Three small brushed motors in a cleaning robot need the same first gear: two drive wheels and one drives a brush.

- Shaft: 2.3 mm, knurled. On the wheel motors it ends 6.8 mm from the motor's face.
- The gearbox floor lies 1.8 mm from that face; the mating teeth lie between 2.3 and 6.3 mm. The motor's boss, 10 mm across, comes through the floor and ends 2 mm from the face.
- On the brush motor the shaft has a chamfered tip and ends 17.3 mm from the motor's face; the mating teeth lie between 13.1 and 17.1 mm, and the gearbox's cover at 17.6 mm.
- Mating wheels: module 0.8, 20°, profile shift -0.35. One has 36 teeth at 18.8 mm centres, the other 42 teeth at 21.2 mm.
- Up to 9,500 rpm, and 30 mN·m when the brush jams.
- Quiet, with a single smear of grease at assembly.
- 300,000 a year.

Both centre distances give a pitch radius of 4.4 mm, hence 11 teeth. That few would be undercut at the root; a profile shift of (17 - 11) / 17 = 0.35 just avoids it and matches the wheels' -0.35. Each tooth is thinned by 0.08 for backlash.

At 30 mN·m the tooth force is 0.030 / 0.0044 = 6.8 N. Over 4 mm of face that is about 6 MPa, so moulded acetal is ample, and it runs quietly with little grease.

The gear is 4.6 long, which covers the 4 mm mating face with something over at both ends. Its bore is 2.25, a press on the 2.3 knurl, with 2.5 mm of material out to the tooth roots to hold the press. A chamfer at one mouth guides it onto the wheel motors' shafts. The sprue stands on the other end face, clear of the teeth, and its scar needs room. So that end looks away from a wheel motor, whose boss is only 0.2 mm from the gear, but toward the brush motor, where the cover is only 0.3 mm from the gear's outer end. There the shaft's own chamfer guides the gear on.

The part in FreeCAD (millimetres):

```python
"""Motor pinion. z = 0 is its chamfered end, which sits 2.2 mm from a wheel motor's face."""

import math
import FreeCAD as App
import Part
from FreeCAD import Vector

LEAD_IN = 0.4  # chamfer at the mouth of pilots, bores and seats
MODULE, BACKLASH = 0.8, 0.08
PINION = 11
SHIFT = 0.35  # added on the pinions, taken off the wheels
FACE = 4
CAN_SHAFT = 2.3


def polar(radius, angle):
    return Vector(radius * math.cos(math.radians(angle)), radius * math.sin(math.radians(angle)), 0)


def gear(teeth, shift):
    """An involute outline of 20 degrees, with a tooth on +x."""
    involute = lambda angle: math.tan(angle) - angle
    pressure, pitch_r = math.radians(20), MODULE * teeth / 2
    base_r, tip_r, root_r = pitch_r * math.cos(pressure), pitch_r + MODULE * (0.95 + shift), pitch_r - MODULE * (1.25 - shift)
    thick = MODULE * (math.pi / 2 + 2 * shift * math.tan(pressure)) - BACKLASH
    half = lambda r: math.degrees(thick / (2 * pitch_r) + involute(pressure) - involute(math.acos(base_r / max(r, base_r))))
    foot_r = max(base_r, root_r)
    radii = (foot_r, (foot_r + tip_r) / 2, tip_r)
    edges = []
    for k in range(teeth):
        middle = 360 * k / teeth
        rising = [polar(r, middle - half(r)) for r in radii]
        falling = [polar(r, middle + half(r)) for r in reversed(radii)]
        root_start = polar(root_r, middle - half(foot_r))
        root_end = polar(root_r, middle + half(foot_r))
        next_root = polar(root_r, middle + 360 / teeth - half(foot_r))
        if foot_r > root_r:
            edges.append(Part.LineSegment(root_start, rising[0]).toShape())
        edges.append(Part.Arc(*rising).toShape())
        edges.append(Part.LineSegment(rising[-1], falling[0]).toShape())
        edges.append(Part.Arc(*falling).toShape())
        if foot_r > root_r:
            edges.append(Part.LineSegment(falling[-1], root_end).toShape())
        edges.append(Part.LineSegment(root_end, next_root).toShape())
    return Part.Face(Part.Wire(edges))


bore_r = (CAN_SHAFT - 0.05) / 2

pinion = gear(PINION, SHIFT).extrude(Vector(0, 0, FACE + 0.6))
pinion = pinion.cut(Part.makeCylinder(bore_r, FACE + 0.6))
pinion = pinion.cut(Part.makeCone(bore_r + LEAD_IN, bore_r - 0.1, LEAD_IN + 0.1))

result = pinion
Part.show(result)
```
